A lidar turns about an axis square to its own. We need the piece that joins it to the turning shaft: one per scanner, 150 a year.

Datum: the lidar's centre, z forward along the shaft's axis, x along the lidar. The shaft's 40 mm flange faces forward at z −61, with a 20 mm spigot, four M3 threads on radius 16 at 45°, and a 3 mm dowel at y 16. The housing's nose ends at z −63 and stands still.

The lidar is 100 mm in diameter and weighs 0.49 kg. Its end seat lies at x 33, within a 2 mm bevel at 45° round the lidar's edge, with M3 threads at y ±13, z ±30 and 3 mm dowel holes at y ±13, z 0. Two light covers also need fixing: one with M3 screws at y 0, z ±20, the other at x −36.5 with M3 screws at y ±12, z −57.5.

Expect 2 g at any angle of turn. The lidar must keep its alignment after a swap. Dust and rain.

The two seats stand square to each other, so the carrier is an L, milled from one block of 6061-T6 and painted. One piece has no joint that could shift.

The shaft's leg is 7 mm thick. That gives the second cover's M3 threads 2 mm of metal on either side in its edge, and still leaves 4 mm to the lidar. The lidar's leg is 4 mm. At 2 g the lidar pulls with 9.6 N; at the 14 mm hole 42 mm behind its centre, 26 x 4 mm of section remain and see less than 10 MPa. The inner corner has a radius of 5.2 mm.

The spigot bore centres the carrier on the shaft and a dowel hole clocks it. Two pin holes of 2.98 mm hold the lidar's locating pins tight, so a new lidar returns to the same place. Both seats and their pin holes are milled in one clamping, which keeps them true to each other.

The part in FreeCAD (millimetres):

```python
"""Lidar carrier."""

import math
import FreeCAD as App
import Part
from FreeCAD import Vector

LIDAR_X = (-43, 33)
LIDAR_SCREWS, LIDAR_DOWELS = [(y, z) for y in (-13, 13) for z in (-30, 30)], [(-13, 0), (13, 0)]
HEAD_HALF = 47.5
CAP_H = 11
CARRIER_W, CARRIER_T, CARRIER_Z, CARRIER_TIP = 40, 4, (-61, -54), 38
CARRIER_HOLES, CARRIER_HOLE_D = [(0, 0), (0, -42)], 14
CAP_SCREWS = [(-12, -57.5), (12, -57.5)]
CAP_THREAD = 6.5
CUP_SCREWS = [(0, -20), (0, 20)]
FLANGE_R = 16
SPIGOT_D = 20
FLANGE_SCREWS = [(FLANGE_R * math.cos(a), FLANGE_R * math.sin(a)) for a in map(math.radians, (45, 135, 225, 315))]
X = Vector(1, 0, 0)
Z = Vector(0, 0, 1)
CLEAR = {2: 2.2, 2.5: 2.7, 3: 3.4, 4: 4.5}
COUNTERSINK = {3: 6.8, 4: 9}
PRESS = 0.02  # the holes for the lidar's pins are so much under size
PITCH = {2: 0.4, 2.5: 0.45, 3: 0.5, 4: 0.7, 5: 0.8, 6: 1, 8: 1.25}


def hole(at, along, d, depth):
    return Part.makeCylinder(d / 2, depth, Vector(*at), along)


def drill_depth(d, depth):
    """The tap drill goes three pitches past a blind thread."""
    return depth + 3 * PITCH[d]


def blind_thread(at, along, d, depth):
    return hole(at, along, d, depth).fuse(hole(at, along, d - PITCH[d], drill_depth(d, depth)))


def countersunk(at, along, d, depth):
    """A clearance hole for an ISO 10642 screw."""
    clear, head = CLEAR[d], COUNTERSINK[d]
    cone = Part.makeCone(head / 2, clear / 2, (head - clear) / 2, Vector(*at), along)
    return hole(at, along, clear, depth).fuse(cone)


CARRIER_X = (CAP_H - HEAD_HALF, LIDAR_X[1] + CARRIER_T)

(top, base), (back, face), seat = CARRIER_X, CARRIER_Z, LIDAR_X[1]
corners = [(top, back), (base, back), (base, CARRIER_TIP), (seat, CARRIER_TIP), (seat, face), (top, face)]
profile = Part.makePolygon([Vector(x, -CARRIER_W / 2, z) for x, z in corners + corners[:1]])
carrier = Part.Face(profile).extrude(Vector(0, CARRIER_W, 0))
for x, z, radius in ((base, back, 4), (seat, face, 5.2)):
    edges = [e for e in carrier.Edges if e.CenterOfMass.distanceToPoint(Vector(x, 0, z)) < 0.001]
    carrier = carrier.makeFillet(radius, edges)

carrier = carrier.cut(hole((0, 0, back), Z, SPIGOT_D, face - back))
carrier = carrier.cut(hole((0, FLANGE_R, back), Z, 3, face - back))
for x, y in FLANGE_SCREWS:
    carrier = carrier.cut(countersunk((x, y, face), -Z, 3, face - back))
for places, d in ((LIDAR_SCREWS, CLEAR[3]), (LIDAR_DOWELS, 3 - PRESS), (CUP_SCREWS, 3), (CARRIER_HOLES, CARRIER_HOLE_D)):
    for y, z in places:
        carrier = carrier.cut(hole((base, y, z), -X, d, CARRIER_T))
for y, z in CAP_SCREWS:
    carrier = carrier.cut(blind_thread((top, y, z), X, 3, CAP_THREAD))

result = carrier.removeSplitter()
Part.show(result)
```
